The bracket carries a robot's shoulder drive 66 mm above a turntable plate. Datum: the level shoulder axis along x, with y to the rear.

The reducer's 93 mm flange seats at x = −41. Its 72 mm body reaches 23.5 mm further, toward an arm that swings from x = −15 on, and eight M5 bolts on an 82 mm circle, first at 22.5°, reach 13 mm past the flange. The plate has M5 threads at (−48.5, ±39), (−11, −24) and (−11, 39), and two 4 mm dowels at (−29, ±36), 5 mm proud. A stop pad on the arm lands 56 mm below the axis, at x −14 to −5 and y −45 to −36. A 4 mm setting pin passes along x at y = −26, 42 mm above the axis. A cable clip sits on the bracket's rear face, held by one M3 screw at x = −29, 34 mm below the axis, which reaches 4.5 mm in.

Peak torque is 80 N·m about the shoulder axis. Stiffness matters more than strength. Make 200 a year.

For stiffness I want no joint between upright and foot, so the part is milled from one 6061 billet of about 55 × 97 × 117 mm, which leaves 2 mm to cut on each face.

The upright is 24 mm thick, just covers the reducer's body and stops 2 mm short of the arm. It is 92 mm wide, which leaves a 10 mm web each side of the 72 mm bore. The peak torque puts 80 / 0.082 = 976 N into each web, or 976 / 240 = 4 MPa. The M5 threads are 15 mm deep for 13 mm of bolt.

The top is rounded to 46 mm at the rear but only 20 mm at the front, because the setting pin lies 49 mm from the axis and a full round would miss it.

The foot is 10 mm thick on the arm side, where the stop pad lands, and 14 mm on the motor side. All four heads are sunk 5 mm. Underneath, one dowel gets a round hole and the other a 5 × 4.03 mm slot, so their spacing can vary.

CAD program (CadQuery, mm):

```python
"""Shoulder bracket. About J2."""

from math import asin, cos, radians, sin
import cadquery as cq

SHOULDER_HEIGHT = 167
PITCH = {2: 0.4, 2.5: 0.45, 3: 0.5, 4: 0.7, 5: 0.8, 6: 1, 8: 1.25}
CLEARANCE = {2: 2.4, 2.5: 2.9, 3: 3.4, 4: 4.5, 5: 5.5, 6: 6.6, 8: 9}
HEAD_SEAT = {2: 4.4, 2.5: 5, 3: 6, 4: 8, 5: 9.5, 6: 11}
LEAD, SHORT_LEAD = 0.5, 0.3  # lead-ins and edge chamfers; on short pilots
SLIP = 0.03  # off a spigot's diameter
DOWEL_FLOAT = 1  # of two dowels the first locates, and the second stands in a slot this much longer, along the line between them


def polar(r, angle):
    return r * cos(radians(angle)), r * sin(radians(angle))


def circle_of(d, count, first=0):
    return [polar(d / 2, first + 360 * i / count) for i in range(count)]


PLATE_TOP = 101
BRACKET_CLIP = (-34, -29)  # z, x on the upright's rear face
LINK = 24  # thickness of the upright and of the upper arm
UPRIGHT_X, UPRIGHT_WIDTH, UPRIGHT_CORNER = -41, 92, 20
FOOT_X, FOOT_LEDGE, LEDGE_BLEND = (-56, -5), 0.5, 10
FOOT_TOPS = (115, 111)  # motor side, arm side
BRACKET_HOLES = [(-48.5, -39), (-48.5, 39), (-11, -24), (-11, 39)]  # the third stands clear of the stopper's seat
BRACKET_DOWELS = [(-29, -36), (-29, 36)]
SHOULDER_ORIGIN = (-26, 42)  # a 4 mm pin through upright and arm sets J2 to zero
LARGE_D = 93
LARGE_BODY = 72
LARGE_BOLTS = circle_of(82, 8, 22.5)


def drill(part, plane, points, d, depth):
    return part.copyWorkplane(plane).pushPoints(points).circle(d / 2).cutBlind(depth)


def tap(part, plane, points, size, depth):
    """A blind thread; its core is drilled two pitches further."""
    part = drill(part, plane, points, size, depth)
    return drill(part, plane, points, size - PITCH[size], depth + 2 * PITCH[size] * (1 if depth > 0 else -1))


def ream(part, plane, points, d, depth):
    """A blind dowel hole, H7; its pilot is drilled a little further."""
    part = drill(part, plane, points, d, depth)
    return drill(part, plane, points, d - 0.2, depth + (1 if depth > 0 else -1))


def across(points, height=0):
    """Points of a large drive's frame, as (y, z) of its link."""
    return [(y, height - x) for x, y in points]


under, left, right = (z - SHOULDER_HEIGHT for z in (PLATE_TOP, *FOOT_TOPS))
half, wide, clip, far = UPRIGHT_WIDTH / 2, UPRIGHT_WIDTH / 2 + FOOT_LEDGE, 3, UPRIGHT_X + LINK
rise = (FOOT_LEDGE * (2 * LEDGE_BLEND - FOOT_LEDGE)) ** 0.5
top = LARGE_D / 2

# the ledge runs out in the cutter's radius
turn = asin(rise / LEDGE_BLEND) / 2
blend_y = half + LEDGE_BLEND * (1 - cos(turn))
blend_z = left + rise - LEDGE_BLEND * sin(turn)

motor_face = cq.Workplane("YZ", origin=(UPRIGHT_X, 0, 0))
rear_face = cq.Workplane("ZX", origin=(0, half, 0))
underside = cq.Workplane("XY", origin=(0, 0, under))

upright = (
    motor_face.moveTo(-wide, left)
    .lineTo(wide, left)
    .threePointArc((blend_y, blend_z), (half, left + rise))
    .lineTo(half, top - half)
    .tangentArcPoint((0, top), relative=False)
    .lineTo(UPRIGHT_CORNER - half, top)
    .tangentArcPoint((-half, top - UPRIGHT_CORNER), relative=False)
    .lineTo(-half, left + rise)
    .threePointArc((-blend_y, blend_z), (-wide, left))
    .close()
    .extrude(LINK)
)

foot = (
    cq.Workplane("XY", origin=(0, 0, under))
    .polyline([(FOOT_X[0], clip - wide), (FOOT_X[0] + clip, -wide), (FOOT_X[1], -wide), (FOOT_X[1], wide),
               (FOOT_X[0] + clip, wide), (FOOT_X[0], wide - clip)])
    .close()
    .extrude(left - under)
    .cut(cq.Workplane("XY", origin=(far, -wide, right)).box(FOOT_X[1] - far, 2 * wide, left - right, centered=False))
)

bracket = upright.union(foot)

# A bore with a lead-in at its mouth.
bracket = drill(bracket, motor_face, [(0, 0)], LARGE_BODY, LINK)
bracket = bracket.copyWorkplane(motor_face).circle(LARGE_BODY / 2 + LEAD).cutBlind(LEAD, taper=45)

bracket = tap(bracket, motor_face, across(LARGE_BOLTS), 5, 15)
bracket = drill(bracket, motor_face, [SHOULDER_ORIGIN], 4, LINK)
bracket = tap(bracket, rear_face, [BRACKET_CLIP], 3, -6)

for height, holes in ((left, BRACKET_HOLES[:2]), (right, BRACKET_HOLES[2:])):
    bracket = (
        bracket.copyWorkplane(cq.Workplane("XY", origin=(0, 0, height)))
        .pushPoints(holes)
        .cboreHole(CLEARANCE[5], HEAD_SEAT[5], 5)
    )

# A reamed hole for the first dowel, and a slot with a lead-in for the second.
bracket = ream(bracket, underside, BRACKET_DOWELS[:1], 4, 6)
bracket = (
    bracket.copyWorkplane(underside)
    .pushPoints(BRACKET_DOWELS[1:])
    .slot2D(4 + DOWEL_FLOAT, 4 + SLIP, 90)
    .cutBlind(6)
    .copyWorkplane(underside)
    .pushPoints(BRACKET_DOWELS[1:])
    .slot2D(4 + DOWEL_FLOAT + 2 * SHORT_LEAD, 4 + SLIP + 2 * SHORT_LEAD, 90)
    .cutBlind(SHORT_LEAD, taper=45)
)

result = bracket
```
